Background: a rubber bumper cushions heel strike in a prosthetic foot. It stands in a pocket whose floor is a soft 1 mm liner on wood. A separate part has to keep the bumper central and spread its load over the liner.

Heights are from the liner's top.

- Pocket: round, 25.4 mm across at the floor, widening slightly upwards, about 11 mm deep.
- Bumper: 19 mm across, with its lower edge rounded to 0.8 mm. Its foot should stand no more than 2 mm up. Above its foot it must be free to bulge.
- Force: 1.6 kN each step, 4.8 kN once in a test, straight down.
- It is dropped in from above and lifted out by hand when the bumper is changed.
- Water and sweat collect in the pocket.
- 3,000 a year.

A shallow cup does both jobs. It is round and small, so I turn it from aluminium 6061-T6 bar. Bare metal would pit where salty sweat stands, as it does in this pocket, so the cup is anodised all over, 20 µm thick and sealed; that adds about 0.01 mm to each surface, which the play easily takes up.

The outside is 24.8 mm, which leaves 0.3 mm a side in the pocket: loose enough to lift out, close enough to stay central. That gives 483 mm² on the liner, so 1.6 kN presses it with 3.3 MPa, where the bare bumper would press with 5.6.

The bore is 19.4 mm, for 0.2 mm of play round the bumper. The floor is 1.5 mm thick. The total height is 5 mm, so the wall holds only the lowest 3.5 mm of the rubber and the rest can bulge. The rim has 0.5 mm chamfers, which guide the bumper in. The inner corner's 0.4 mm radius stays clear of the bumper's rounded edge.

CAD program (build123d, mm):

```python
"""Bumper cup. Centres the bumper in its pocket and spreads its load."""

from build123d import *

LEAD_IN = 0.5
CUP_D, CUP_H, CUP_FLOOR, CUP_PLAY = 24.8, 5, 1.5, 0.4  # as turned; the sealed anodising adds about 0.01 to each surface
BUMPER_D = 19

with BuildPart() as cup:
    Cylinder(CUP_D / 2, CUP_H, align=(Align.CENTER, Align.CENTER, Align.MIN))
    with Locations((0, 0, CUP_FLOOR)):
        Cylinder((BUMPER_D + CUP_PLAY) / 2, CUP_H, align=(Align.CENTER, Align.CENTER, Align.MIN), mode=Mode.SUBTRACT)
    chamfer(cup.faces().sort_by(Axis.Z)[-1].edges(), LEAD_IN)
    fillet(cup.edges().filter_by(GeomType.CIRCLE).filter_by_position(Axis.Z, CUP_FLOOR - 0.1, CUP_FLOOR + 0.1), 0.4)

result = cup.part
```
